Under a small two-wheeled robot, this part carries the rear ball caster from the rigid front one, so that the rear ball follows the floor while the drive wheels keep their load. Measured from the midpoint between them, the casters stand at x = -30.5 and +30.5 mm; each has a 9 mm cup pointing down and a flange 5.5 mm wide at its ends, with two M2 screws 13.5 mm apart across the robot, and the flanges' undersides lie 3 mm below the chassis, which has a window 11.5 mm long and 21.5 mm wide over the rear caster. The rear ball should press with about 0.1 N on level floor, rise about 2.5 mm and then stop, and never take more than 0.4 N from the wheels; 200 are needed a year for dry indoor use.

A coil spring would need a guide to keep the caster upright. A flat leaf is spring and guide in one, and the two casters' own screws hold it.

I cut it by laser from hard 301 strip, 0.2 mm thick and 12 mm wide. From the front flange's edge to the rear ball is 58 mm, so the rate is 3 × 190,000 × 0.008 / 58³ = 0.023 N/mm. At 2.5 mm of travel the ball presses with 0.1 + 0.06 = 0.16 N. Beside the front cup's hole 11.4 mm of width is left, so the bending stress is 0.16 × 58 / 0.076 = 122 MPa, low for hard strip.

The wheels' load sets the thickness. Their axle lies midway between the casters, so the rear ball's push loads the front ball by as much again, and at 2.5 mm the wheels lose 2 × 0.16 = 0.32 N, within the limit of 0.4 N. Strip of 0.3 mm has a rate of 3 × 190,000 × 0.027 / 58³ = 0.08 N/mm, so the ball would press with 0.1 + 0.2 = 0.3 N and the wheels would lose 0.6 N, which is 0.2 N over the limit. For the 0.1 N on level floor the bend must let the free ball hang 0.1 / 0.023 = 4.3 mm low.

The ends widen to pads of 14 × 19 mm, with 9.4 mm holes for the cups and 2.2 mm screw holes. The rear pad is longer than the chassis window, so its tail lands on the chassis and stops the travel. The leaf is cut flat; one light bend behind the front pad then gives the preload.

The part in build123d (millimetres):

```python
"""Caster spring. Flat as it sits under the two casters' flanges; free, it is bent down behind the front one."""

import math
from build123d import *

SIDES = (-1, 1)  # left, right


def both_sides(*points):
    return [(x, side * y) for x, y in points for side in SIDES]


M2_CLEAR = 2.2
CASTER_X = 30.5
CASTER_SPAN = 13.5
CASTER_CUP = 9
LEAF_T = 0.2  # 0.3 would take 0.6 N from the wheels
LEAF_W = 12
LEAF_PAD = (14, 19)
LEAF_R = 1.5
LEAF_PLAY = 0.4
FRONT_CASTER_SCREWS, REAR_CASTER_SCREWS = (both_sides((x, CASTER_SPAN / 2)) for x in (-CASTER_X, CASTER_X))

with BuildPart() as leaf:
    with BuildSketch() as outline:
        Rectangle(2 * CASTER_X, LEAF_W)
        with GridLocations(2 * CASTER_X, 0, 2, 1):
            RectangleRounded(*LEAF_PAD, LEAF_R)
        fillet(outline.vertices().filter_by(lambda v: math.isclose(abs(v.Y), LEAF_W / 2)), LEAF_R)
    extrude(amount=LEAF_T)
    with GridLocations(2 * CASTER_X, 0, 2, 1):
        Hole((CASTER_CUP + LEAF_PLAY) / 2)
    with Locations(*FRONT_CASTER_SCREWS, *REAR_CASTER_SCREWS):
        Hole(M2_CLEAR / 2)

result = leaf.part
```
